The screw cap of a drone's spray tank needs a seal that keeps the liquid in when the drone tilts or lands hard. The tank's neck ends in a flat rim, 50.4 mm outside and 44.4 mm inside. The cap's recess is 51.2 mm across, and when tight its roof stands 1.6 mm above the rim. A 1.5 mm vent in the middle of the cap must stay open. The cap is taken off at every filling, and the seal must stay in it and not drop into the tank. It meets water-based crop sprays and disinfectants, without pressure. With two tanks to a drone, 40 are needed each year.

A flat ring is enough for an unpressurised tank, and it can be cut from sheet without a mould. EPDM suits water-based sprays and disinfectants.

The sheet is 2 mm thick. In the 1.6 mm gap it is squeezed by 0.4 mm, or 20 %, which seals on a moulded rim without a hard turn of the cap.

The outside is 51.8 mm, 0.6 mm more than the recess. The ring is pressed in and holds itself there by its own spring, so it comes away with the cap.

The bore is 38.4 mm. That covers the whole 3 mm width of the rim and leaves another 3 mm inside it, so a ring that sits a little off centre still seals. The open middle keeps the vent free.

The model, in CadQuery:

```python
"""Cap seal."""

import cadquery as cq

RUBBER_GRIP = 0.3
TANK_WALL = 3
NECK_D = 54
NECK_THREAD_H = 1.8
CAP_PLAY = 0.4
NECK_ROOT = NECK_D - 2 * NECK_THREAD_H
SEAL_T = 2
bore = NECK_ROOT - 4 * TANK_WALL
outside = NECK_ROOT + 2 * (CAP_PLAY + RUBBER_GRIP)
height = SEAL_T

result = cq.Workplane("XY").circle(outside / 2).circle(bore / 2).extrude(height)
```
